A fuse carrier weighing under 20 N hangs in this bracket, swings open in it and is lifted out with a hook stick. From the trunnions' axis, the seat on the iron cap is 64 mm below, with four M6 screws 26 × 23 mm apart, centred 16 mm inward; in service, inward is up. The carrier's hub is 49 mm long. Its 14 mm trunnions measure 68 mm over their ends and have flats 10 mm apart, which lie along a line rising 7.7° inward when the carrier is 145° open. Only near that angle may it come out. Closed, its lifting eye, 32 mm across, is centred 47 mm inward and 13 mm below the axis. The recoil of a 6.3 kA fault drives the carrier inward, and it must be stopped within 1 mm. We need 2,000 a year, for decades outdoors.

The bracket has to hold the carrier at every angle but one, and take its recoil. It is a U of 3 mm S355, galvanised after forming.

Each cheek has a 14.8 mm eye for the trunnion, reached by a hooked slot 12 mm wide. A 14 mm trunnion cannot pass the slot; its 10 mm flats can, but only within about 13° of the 145° position. The slot runs down to the eye in service, so weight keeps the trunnions home. The cheeks are 50 mm apart, which leaves the hub 0.5 mm a side.

A back, leaning 16°, joins the cheeks behind the lifting eye. With the trunnions centred in their eyes, the lifting eye's rim stands only 0.4 mm from it. But 14 mm trunnions in 14.8 mm eyes hang 0.4 mm below centre, so with the carrier at rest the gap is 0.8 mm. As the back leans, the travel in recoil is slightly more, about 0.9 mm, and the rim meets the back before the trunnions can wedge in the slots. A back set 0.8 mm from the rim with the trunnions centred would let the carrier move about 1.3 mm, 0.3 mm too far.

The cheeks are about 90 mm high and only 50 mm apart, too deep for the press brake. The part is therefore stamped and formed in a die. The back is bent from one cheek and welded to the other, which closes the box.

The part in build123d (millimetres):

```python
"""Hinge bracket."""

from build123d import *

RAIL_H = 36
POST_X, POST_H = 298, 432
PAD_X = 2
PAD_H = 9
PAD_PITCH = (26, 23)
HINGE_X, HINGE_Z, SLOPE = -312, 541, 7.7
BRACKET_W, BRACKET_T, EYE_D, SLOT_W = 56, 3, 14.8, 12
BACK_AT, BACK_L, BACK_LEAN = (51.6, -46), 75, 16  # at rest the lifting eye's rim is 0.8 mm from the back, half of it by the trunnions' play
FLOOR_X = (-10, 39)
CLEAR = {6: 6.6, 8: 9, 10: 11}
TOP_Z = RAIL_H + POST_H
PAD_Z = TOP_Z + PAD_H - HINGE_Z
CORNERS = ((1, 1), (-1, 1), (-1, -1), (1, -1))
PAD_HOLES = [(i * PAD_PITCH[0] / 2 - PAD_X, j * PAD_PITCH[1] / 2) for i, j in CORNERS]
HINGE_HOLES = [(-x - POST_X - HINGE_X, y) for x, y in PAD_HOLES]


def at(point, y=0):
    return Pos(point[0], y, point[1])


HINGE = Pos(HINGE_X, 0, HINGE_Z)
BACK = at(BACK_AT) * Rot(0, BACK_LEAN, 0)
CARRIER = HINGE * Rot(0, -SLOPE, 0)


def band(points, thickness, radius, side=Side.LEFT):
    """Section of a bent strip that has one face on the points."""
    with BuildSketch() as section:
        with BuildLine():
            FilletPolyline(points, radius=radius)
            offset(amount=thickness, side=side)
        make_face()
    return section.sketch


def outline(*corners):
    """Polygon of corners (x, y) or (x, y, radius)."""
    with BuildSketch() as shape:
        Polygon([c[:2] for c in corners], align=None)
        for x, y, radius in (c for c in corners if len(c) == 3):
            fillet(shape.vertices().sort_by_distance((x, y, 0))[0], radius)
    return shape.sketch


def seen_from(frame, place):
    """Side view of a place in another frame."""
    point = (frame.inverse() * place).position
    return point.X, point.Z


def cheek(side, beyond):
    """One side of the hinge bracket, with its hooked slot."""
    front, back = FLOOR_X
    edge = [seen_from(Pos(), BACK * Pos(x, 0, z)) for x, z in ((-2, 0), (beyond, 0), (beyond, BACK_L), (-2, BACK_L))]
    slot = [seen_from(HINGE, CARRIER * Pos(x, 0, z * SLOT_W / 2)) for x, z in ((38, -1), (0, -1), (0, 1), (17, 1))]
    with BuildPart() as half:
        with BuildSketch(Plane.YZ):
            add(band([(side * BRACKET_W / 2, 30), (side * BRACKET_W / 2, PAD_Z), (0, PAD_Z)], BRACKET_T, 2 * BRACKET_T,
                     Side.LEFT if side < 0 else Side.RIGHT))
        extrude(amount=100, both=True)
        with BuildSketch(Plane.XZ):
            add(outline((front, PAD_Z), (back, PAD_Z), (back, edge[0][1], 8), *edge, (44, 25, 3), (*slot[0], 8), *slot[1:3], (*slot[3], 2),
                        (16, 24, 3), (-24, 23, 14), (front, PAD_Z + 7)))
            Circle(EYE_D / 2, mode=Mode.SUBTRACT)
        extrude(amount=BRACKET_W, both=True, mode=Mode.INTERSECT)
    return half.part


side = BRACKET_W / 2
with BuildPart() as bracket:
    add([cheek(-1, 0), cheek(1, BRACKET_T - 0.5)])
    with BuildSketch(Plane(BACK)):  # the back; its seam with the rear cheek is welded over a gauge
        add(band([(-1, -side), (2 * BRACKET_T, -side), (2 * BRACKET_T, side)], BRACKET_T, 2 * BRACKET_T))
    extrude(amount=BACK_L)
    with Locations(HINGE_HOLES):
        Hole(CLEAR[6] / 2)

result = bracket.part
```
